Two ball bearings share a motor shaft, and one screw clamps their inner rings together. This part carries the clamping force from one ring to the other and turns with them.

Requirements, with heights from the lower bearing's upper face:
- The inner rings are 13.8 mm outside and 10 mm inside; the upper one starts at 7 mm.
- The shaft is 9.996 mm thick and is pushed through after the part is in place.
- Clamping force: 2 kN.
- A stationary circlip lies at heights 0 to 1 mm, and its lugs reach in to 7.3 mm from the axis. The bearings' fixed shields begin at 14 mm diameter.
- Speed: up to 4,200 rpm. Damp air.
- Yearly need: 1,500.

Two still parts limit the outside: the circlip's lugs, 7.3 mm from the axis, and the bearings' shields, 7 mm from it. A diameter of 13 mm leaves 0.8 mm to the lugs and keeps the ring on the inner races, clear of the shields.

The bore is 10.1 mm, so the shaft slides through with 0.05 mm a side. The length is 7 mm. Both end faces must be parallel, because a wedge would tilt the races once the screw is tight.

With 0.3 mm chamfers inside and out, each end face keeps 31 mm². The clamping force then presses with 2,000 / 31 = 65 MPa, which stainless steel 303 bears easily. Aluminium would also carry it, but would expand more than the steel shaft and races. The ring is turned from bar and left uncoated, so nothing wears off and loosens the clamp.

CAD program (build123d, mm):

```python
"""Spacer."""

from build123d import *

EDGE = 0.3  # broken edges and lead-ins
BEARING_W = 6
BEARING_SPAN = 13  # between the two rows of balls
SPACER_D, SPACER_BORE, SPACER_H = 13, 10.1, BEARING_SPAN - BEARING_W
outside = SPACER_D
bore = SPACER_BORE
height = SPACER_H
edge = EDGE

with BuildPart() as ring:
    with BuildSketch():
        Circle(outside / 2)
        Circle(bore / 2, mode=Mode.SUBTRACT)
    extrude(amount=height)
    if edge:
        chamfer(ring.edges().filter_by(GeomType.CIRCLE), edge)

result = ring.part
```
